Wires pass through the middle of a robot joint whose motor shaft spins at 3,000 rpm. We need a part that shields them, turns slowly with the joint's output and carries the output encoder's ring at its far end.

Measure from the output flange's outer face, z = 0. The flange offers a 16.00 mm bore up to z = 4.2, where the bore widens. The hollow shaft, bore 20 mm, runs from z = 5.7 to 108.9. Near its top it holds a 15 × 21 × 4 bearing, from z = 105.6 to 109.6, which steadies your part. Above that come a 0.5 mm shim and the encoder ring, bore 15 mm, 3.2 mm thick, held by an M15 × 0.5 nut sunk into it. A circuit board lies at z = 114.7.

Leave the wires as much room as you can; they twist a full turn each way. Loads are slight. 9,000 a year.

The shaft's 20 mm bore sets the outside. I take 18 mm, which leaves 1 mm a side to the spinning shaft, and a 12 mm bore for the wires. The 3 mm wall keeps a part 113.3 mm long stiff between its two supports. With such slight loads 6061-T6 is enough, and the whole form is turned.

The foot is 16.04 mm across, so it presses 0.04 mm tight into the flange. The step up to 18 mm stops it at the right depth, and that depth sets the encoder's height.

At the top the tube steps down to 14.99 mm, a sliding fit in the bearing. The shoulder is 0.7 mm high and touches only the bearing's inner ring. The same diameter carries shim, ring and the nut's thread, and ends flush with the ring, 1.4 mm under the board. Both ends of the bore are rounded to 0.6 mm, because the wires rub there as they twist.

CAD program (FreeCAD, mm):

```python
"""Large cable tube. The output flange's outer face, z = 0 in the brief, is z = -71.7 here; up is the same."""

from math import sqrt

import FreeCAD as App
import Part
from FreeCAD import Vector

seam = 65.2  # port's axis to the output face
spline_z = -59
bearing = (25, 37, 7)
tube = (18, 12)
tube_foot = 16
tube_bearing = (15, 21, 4)
deck = 16  # seat of the end plate
plate = 5

PILOT = 6.5  # length of the spigot at each seam
SLIDE = 0.005  # on the radius of a bearing's sliding seats: H7 in a bore, g6 on the cable tube
TIGHT = 0.02  # on the radius of the seats of wave generator, cable tube and brake bush
BOARD_STANDOFF = 22
PRELOAD_ROOM = 1.5
ENCODER_SHIM = 0.5  # chosen from 0.2 to 0.8, to set the ring 0.5 under its reader
ENCODER_RING = (1.4, 3.2)  # under the board, thick

plate_top = deck + plate
board_z = plate_top + BOARD_STANDOFF
tube_top = board_z - ENCODER_RING[0]
ring_z = tube_top - ENCODER_RING[1]
tube_bearing_z = ring_z - ENCODER_SHIM - tube_bearing[2]
tube_z = spline_z - bearing[2] - PRELOAD_ROOM


def cable_tube_profile():
    """Its foot is pressed into the output flange. Its top runs in a bearing in the motor shaft, and carries the output encoder's ring."""
    outer, bore, foot, seat = tube[0] / 2, tube[1] / 2, tube_foot / 2 + TIGHT, tube_bearing[0] / 2 - SLIDE
    low, shoulder = -seam - PILOT, tube_bearing_z
    chamfer, radius = 0.3, 0.6
    inset = radius * (1 - 1 / sqrt(2))  # from the bore and the end to the middle of the rounding

    outside = Part.makePolygon([Vector(r, 0, z) for r, z in (
        (bore + radius, low),
        (foot - chamfer, low),
        (foot, low + chamfer),
        (foot, tube_z),
        (outer, tube_z),
        (outer, shoulder - 1),
        (seat + 0.7, shoulder),
        (seat, shoulder),
        (seat, tube_top - chamfer),
        (seat - chamfer, tube_top),
        (bore + radius, tube_top),
    )])
    top_round = Part.Arc(Vector(bore + radius, 0, tube_top),
                         Vector(bore + inset, 0, tube_top - inset),
                         Vector(bore, 0, tube_top - radius))
    inside = Part.LineSegment(Vector(bore, 0, tube_top - radius), Vector(bore, 0, low + radius))
    low_round = Part.Arc(Vector(bore, 0, low + radius),
                         Vector(bore + inset, 0, low + inset),
                         Vector(bore + radius, 0, low))
    return Part.Wire(outside.Edges + [top_round.toShape(), inside.toShape(), low_round.toShape()])


profile = Part.Face(cable_tube_profile())

result = profile.revolve(Vector(0, 0, 0), Vector(0, 0, 1), 360)
Part.show(result)
```
